The tool flange of a robot turns in a bearing, which this part must hold in place and seal. Datum: the housing's front face, z toward the tool.

- Housing: 58 x 62 mm with 9 mm corner radii, four screw ways on 44 x 46 mm for M4 screws that come from the tool side.
- Bearing: outer ring 41 mm, shimmed to stand 1.42 mm out of the housing.
- Flange: 30 mm across up to z = 4, then 40 mm up to its tool face at z = 18.
- Lip seal: 40 x 47 x 4 mm, running on the 40 mm part.
- Zero setting: a gauge on the flange needs a 4 mm wide, 3 mm deep catch at the edge on the +x side.
- Load: 59 N at rest; tipping peaks at 20 N m.
- Dust outside, grease inside; 1,000 a year.

Everything but the outline is round, so I turn and bore the part from 6061-T6 bar, drill it and mill it to 58 x 62 mm to match the housing. It is 8 mm thick.

From the housing side a 41 mm bore, 1.4 mm deep, takes the bearing's ring. A lip with a 38 mm hole holds it: the ring stands out 0.02 mm more than the bore is deep, so the screws clamp it, and liquid gasket seals the joint with the housing. The lip is only 1.8 mm thick, but 20 N m spread round the ring is about 15 N per mm at most, which bends it at under 50 MPa. Beyond it the bore opens to 43 mm for 0.8 mm, so the back of the 40 mm flange can't rub on the lip. The last 4 mm are bored to 47 mm for the seal.

The M4 heads sink 4 mm into 8 mm counterbores, with 4 mm of metal below them. A 4 mm slot at the edge takes the gauge.

The part in build123d (millimetres):

```python
"""Twist cap. The brief's z = 0, the housing's front face, is z = 82 here."""

import math
from collections import namedtuple
from build123d import *

TOP = Plane.XY
LEAD = 0.5
Thread = namedtuple("Thread", "pitch core clear sink head key")
PIPE, UNION, GLAND = 9.7, 14, 25  # R 1/8, M14 x 1 and M25 x 1.5
THREADS = {3: Thread(0.5, 2.5, 3.4, 6.2, 5.5, 2.5), 4: Thread(0.7, 3.3, 4.5, 8, 7, 3), 5: Thread(0.8, 4.2, 5.5, 10, 8.5, 4), 6: Thread(1, 5, 6.6, 11, 10, 5),
           8: Thread(1.25, 6.8, 9, 14, 13, 6), 10: Thread(1.5, 8.5, 11, 17.5, 16, 8), 12: Thread(1.75, 10.2, 13, 20, 18, 10), 16: Thread(2, 14, 18, 26, 24, 14),
           PIPE: Thread(0.907, 8.8, 0, 0, 0, 5), UNION: Thread(1, 13, 14.5, 0, 0, 17), GLAND: Thread(1.5, 23.5, 0, 0, 0, 29), 32: Thread(1.5, 30.5, 0, 0, 0, 0)}
HOME_KEY = 4
HOME_KEY_DEPTH = 3
MINI_SPLINE_T = 6
MINI_OUT = 23.5
MINI_ROOM = 38
WRIST_FOOT = 53
BLOCK, BLOCK_R, BLOCK_END, BLOCK_HOLES = (58, 62), 9, 90, (44, 46)
MINI_AT = WRIST_FOOT - MINI_SPLINE_T / 2
FLANGE_BEARING = (25, 41, 8)
FLANGE_SEAL = (40, 47, 4)
CLAMP_RING = (30, 1.9)
TWIST_CAP_AT = 82
FLANGE_BEARING_AT, FLANGE_SEAL_AT = MINI_AT + MINI_OUT + CLAMP_RING[1], BLOCK_END - FLANGE_SEAL[2]
FLANGE_SHOULDER = FLANGE_BEARING_AT + FLANGE_BEARING[2]
FLANGE = 40
CUT = Mode.SUBTRACT
ASIDE = Mode.PRIVATE


def polar(radius, degrees, at=(0, 0)):
    return at[0] + radius * math.cos(math.radians(degrees)), at[1] + radius * math.sin(math.radians(degrees))


def corners(size, at=(0, 0)):
    return [(at[0] + a * size[0] / 2, at[1] + b * size[1] / 2) for a, b in ((-1, -1), (1, -1), (1, 1), (-1, 1))]


def outline(points):
    """A sketch through corners (a, b) or (a, b, radius)."""
    with BuildSketch() as sketch:
        with BuildLine():
            Polyline(*[p[:2] for p in points], close=True)
        make_face()
        for p in points:
            if len(p) > 2 and p[2]:
                fillet(sketch.vertices().sort_by_distance((p[0], p[1], 0))[0], p[2])
    return sketch.sketch.face()


def rounded(size, radius=0, at=(0, 0)):
    return outline([(*p, radius) for p in corners(size, at)])


def wrap(circles):
    """The outline of a band laid anticlockwise round circles (a, b, radius); one of negative radius presses on it from outside."""
    pairs = list(zip(circles, circles[1:] + circles[:1]))
    normals = [math.degrees(math.atan2(q[1] - p[1], q[0] - p[0]) - math.acos((p[2] - q[2]) / math.dist(p[:2], q[:2]))) for p, q in pairs]
    with BuildSketch() as sketch:
        with BuildLine():
            for k, (p, q) in enumerate(pairs):
                turn = (normals[k] - normals[k - 1]) % 360 - (360 if p[2] < 0 else 0)
                ThreePointArc(*[polar(p[2], normals[k - 1] + turn * share, p) for share in (0, 0.5, 1)])
                Line(polar(p[2], normals[k], p), polar(q[2], normals[k], q))
        make_face()
    return sketch.sketch.face()


def prism(plane, sketch, start, end, mode=Mode.ADD):
    """Extrudes a sketch between two levels of a plane."""
    return extrude(plane.offset(start) * sketch, abs(end - start), dir=plane.z_dir * math.copysign(1, end - start), mode=mode)


def turned(plane, profile, at=(0, 0), mode=Mode.ADD):
    """Revolves a profile of (diameter, level) or (diameter, level, radius) about the plane's normal."""
    centre = plane.from_local_coords((*at, 0))
    half = Plane(centre, x_dir=plane.y_dir, z_dir=plane.x_dir) * outline([(p[0] / 2, *p[1:]) for p in profile])
    return revolve(half, Axis(centre, plane.z_dir), mode=mode)


def stepped(start, *steps, inside=False, lead=LEAD):
    """The profile of steps (diameter, level at which it ends) from a level on, with a chamfer on each edge that stands out."""
    way, out, points = math.copysign(1, steps[-1][1] - start), -1 if inside else 1, []
    for k, (d, end) in enumerate(steps):
        proud = [d and (not 0 <= n < len(steps) or (d - steps[n][0]) * out > 2 * lead) for n in (k - 1, k + 1)]
        points += [(d - 2 * lead * out, start), (d, start + way * lead)] if proud[0] else [(d, start)]
        points += [(d, end - way * lead), (d - 2 * lead * out, end)] if proud[1] else [(d, end)]
        start = end
    return points


Holes = namedtuple("Holes", "plane level way points d depth thread thread_depth sink above through ream", defaults=(0, 0, 0, 0, False, 0))


def bolted(plane, level, way, points, size, grip, above=0):
    """Clearance holes; the heads bear at the level, in counterbores that reach so far above it."""
    return Holes(plane, level, way, points, THREADS[size].clear, grip, sink=THREADS[size].sink if above else 0, above=above, through=True)


def spots(holes, lift=0):
    """The mouth of each hole, with z out of the work."""
    plane = holes.plane
    return [Plane(plane.from_local_coords((*p, holes.level + holes.way * lift)), x_dir=plane.x_dir, z_dir=plane.z_dir * holes.way).location for p in holes.points]


def drill(*groups):
    tools = []
    for h in groups:
        mouth = h.thread or h.ream or h.d
        profile = [(0, h.above), (h.sink, h.above), (h.sink, 0), (mouth, 0)] if h.sink else [(0, 1), (mouth, 1)]
        if 0 < h.thread_depth < h.depth:
            profile += [(mouth, -h.thread_depth), (h.d, -h.thread_depth)]
        profile += [(profile[-1][0], -h.depth), (0, -h.depth - (0 if h.through else h.d / 2 / math.tan(math.radians(70))))]
        tool = turned(TOP, profile, mode=ASIDE).solid()
        tools += [tool.moved(spot) for spot in spots(h)]
    add(tools, mode=CUT)


def key_slot(start, end):
    return wrap([(*start, HOME_KEY / 2), (*end, HOME_KEY / 2)])


BLOCK_SLOT = key_slot((BLOCK[0] / 2 - 2, 0), (BLOCK[0] / 2 + 2, 0))
TWIST_CAP_HOLES = {"wrist": bolted(TOP, BLOCK_END - 4, 1, corners(BLOCK_HOLES), 4, BLOCK_END - 4 - TWIST_CAP_AT, 5)}
TWIST_CAP_BORE = stepped(TWIST_CAP_AT, (FLANGE_BEARING[1], FLANGE_SHOULDER), (MINI_ROOM, FLANGE_SEAL_AT - 0.8), (FLANGE + 3, FLANGE_SEAL_AT), (FLANGE_SEAL[1], BLOCK_END), inside=True, lead=0.3)


def bored_block(inside, holes):
    start, end = inside[0][1], inside[-1][1]
    with BuildPart() as part:
        prism(TOP, rounded(BLOCK, BLOCK_R), start, end)
        turned(TOP, [(0, start), *inside, (0, end)], mode=CUT)
        drill(*holes.values())
    return part.part


with BuildPart() as part:
    add(bored_block(TWIST_CAP_BORE, TWIST_CAP_HOLES))
    prism(TOP, BLOCK_SLOT, BLOCK_END - HOME_KEY_DEPTH, BLOCK_END, CUT)

result = part.part
```
